This part joins a demolition machine's chassis to its slewing ring and holds the oil swivel on the same axis. Heights are from the chassis rails' tops; x is across.

- Rails: x = 160 to 220 on both sides, 500 mm long, tapped M12 at x = ±200, y = ±130 and ±225.
- Ring's fixed race: bore 340.4, twelve M12 screws on a 376 circle, reaching 14 mm into this part.
- Swivel: 80 mm pilot, flange on top, four M8 screws at (±35, ±48). Its two pipe fittings are elbows with 27 mm hexagons. They come out along ±x, 32 mm under the flange, and turn toward −y at x = ±78. The one at −x stays level, and its nut ends at y = −30; the other dips by 35°.
- The turret's pinion sweeps radii from 205 to 300, 3 mm above the race's seat.
- A motor lies beneath: keep within 8 mm below the rails' tops.
- Overturning moment 6.4 kNm.
- 150 a year.

Three things must share one axis and one plane, so I make the part from a single 19 mm S355 plate, laser-cut, then machined. The feet are faced first; the race's seat, its spigot and the swivel's pilot follow in one set-up.

The feet and seat end 16 mm apart, which takes the race's 14 mm of thread. Under 6.4 kNm the worst race screw sees 4 × 6.4 / (12 × 0.376) = 5.7 kN. A spigot of 340.1 mm, 2 high, centres the race with 0.3 mm of play.

The pinion passes over the rail screws, so these are countersunk.

Under the flange the plate is 19 mm thick, and the fittings' axes lie 13 mm below it. Their hexagons reach 15.6 mm up, so they need a slot. At 280 × 60 its edge would lie at y = −30 and leave no gap to the level elbow's nut, which ends there too. So the slot is 280 × 66, which gives 3 mm. It still leaves two arcs of the 80.1 mm pilot bore. Two more holes, 60 mm in diameter, lie at y = ±110.

The part in build123d (millimetres):

```python
"""Ring seat. Faced where it stands on the rails and under the outer race, which it centres by a spigot."""

import math
from build123d import *

T19 = 19.05
CLEAR = {3: 3.4, 4: 4.5, 5: 5.5, 6: 6.6, 8: 9, 10: 11, 12: 13.5, 16: 17.5}
JIG_HOLE = 8
SEAT_JIG_HOLES = [(x, y) for x in (-100, 100) for y in (-100, 100)]
SEAT_HALF = 250
SEAT_HIGH = 16
SEAT_FOOT_X = 159.5
SPIGOT_D = 340.1
SPIGOT_HIGH = 2
SEAT_SCREWS = [(200, y) for y in (-225, -130, 130, 225)]
OUTER_PCD = 376
SWIVEL_SEAT = 80.1
SWIVEL_SCREWS = [(x, y) for x in (-35, 35) for y in (-48, 48)]
SWIVEL_SLOT = (280, 66)  # its edge clears the level elbow's nut by 3


def polar(length, angle, origin=(0, 0)):
    return origin[0] + length * math.cos(math.radians(angle)), origin[1] + length * math.sin(math.radians(angle))


def heading(a, b):
    return math.degrees(math.atan2(b[1] - a[1], b[0] - a[0]))


def circle_of(count, diameter, start=0):
    return [polar(diameter / 2, start + 360 * k / count) for k in range(count)]


def joined(turns):
    """A face from corners (start, middle, end), with straight lines between them."""
    edges = []
    for (start, middle, end), (following, _, _) in zip(turns, turns[1:] + turns[:1]):
        if math.dist(start, end) > 1e-6:
            edges.append(Edge.make_three_point_arc(start, middle, end))
        if math.dist(end, following) > 1e-6:
            edges.append(Edge.make_line(end, following))
    face = Face(Wire(edges))
    return face if face.normal_at().Z > 0 else -face


def outline(*points):
    """A polygon; a third number rounds that corner."""
    turns = []
    for before, here, after in zip(points[-1:] + points[:-1], points, points[1:] + points[:1]):
        radius, back = here[2] if len(here) > 2 else 0, heading(here, before)
        half = ((heading(here, after) - back + 180) % 360 - 180) / 2
        run = radius / math.tan(math.radians(abs(half))) if radius else 0
        turns.append((polar(run, back, here), polar(math.hypot(run, radius) - radius, back + half, here), polar(run, back + 2 * half, here)))
    return joined(turns)


def mirrored(*points):
    """The right half of an outline, followed by its left half."""
    return (*points, *((-p[0], *p[1:]) for p in points[::-1]))


def holes(diameter, points):
    """Round holes in the open sketch."""
    with Locations(*points):
        Circle(diameter / 2, mode=Mode.SUBTRACT)


def block(width, length, height, places=((0, 0, 0),), mode=Mode.ADD):
    """Blocks in the open part, standing on each place."""
    with Locations(*places):
        Box(width, length, height, align=(Align.CENTER, Align.CENTER, Align.MIN), mode=mode)


def both_sides(point):
    return [point, (-point[0], point[1])]


def ring_seat_plate(pilot=SWIVEL_SEAT):
    with BuildPart() as plate:
        with BuildSketch(Plane.XY.offset(SEAT_HIGH + SPIGOT_HIGH)):
            add(outline(*mirrored((110, -215, 20), (150, -SEAT_HALF, 15), (222, -SEAT_HALF, 15), (222, SEAT_HALF, 15), (150, SEAT_HALF, 15), (110, 215, 20))))
            holes(pilot, [(0, 0)])
            SlotOverall(*SWIVEL_SLOT, mode=Mode.SUBTRACT)  # room for the swivel's fittings
            holes(60, [(0, -110), (0, 110)])
            holes(12, circle_of(12, OUTER_PCD))
            holes(8, SWIVEL_SCREWS)
            holes(JIG_HOLE - 1, SEAT_JIG_HOLES)
        extrude(amount=-T19)
    return plate.part


with BuildPart() as seat:
    add(ring_seat_plate())
    block(100, 2 * SEAT_HALF, 5, [(hand * (SEAT_FOOT_X + 50), 0, -5) for hand in (-1, 1)], Mode.SUBTRACT)
    with BuildSketch(Plane.XY.offset(SEAT_HIGH)):
        Rectangle(2 * SEAT_HALF, 2 * SEAT_HALF)
        holes(SPIGOT_D, [(0, 0)])
    extrude(amount=SPIGOT_HIGH, mode=Mode.SUBTRACT)
    with Locations(*[(*p, SEAT_HIGH) for screw in SEAT_SCREWS for p in both_sides(screw)]):
        CounterSinkHole(CLEAR[12] / 2, 13.5, counter_sink_angle=90)

result = seat.part
```
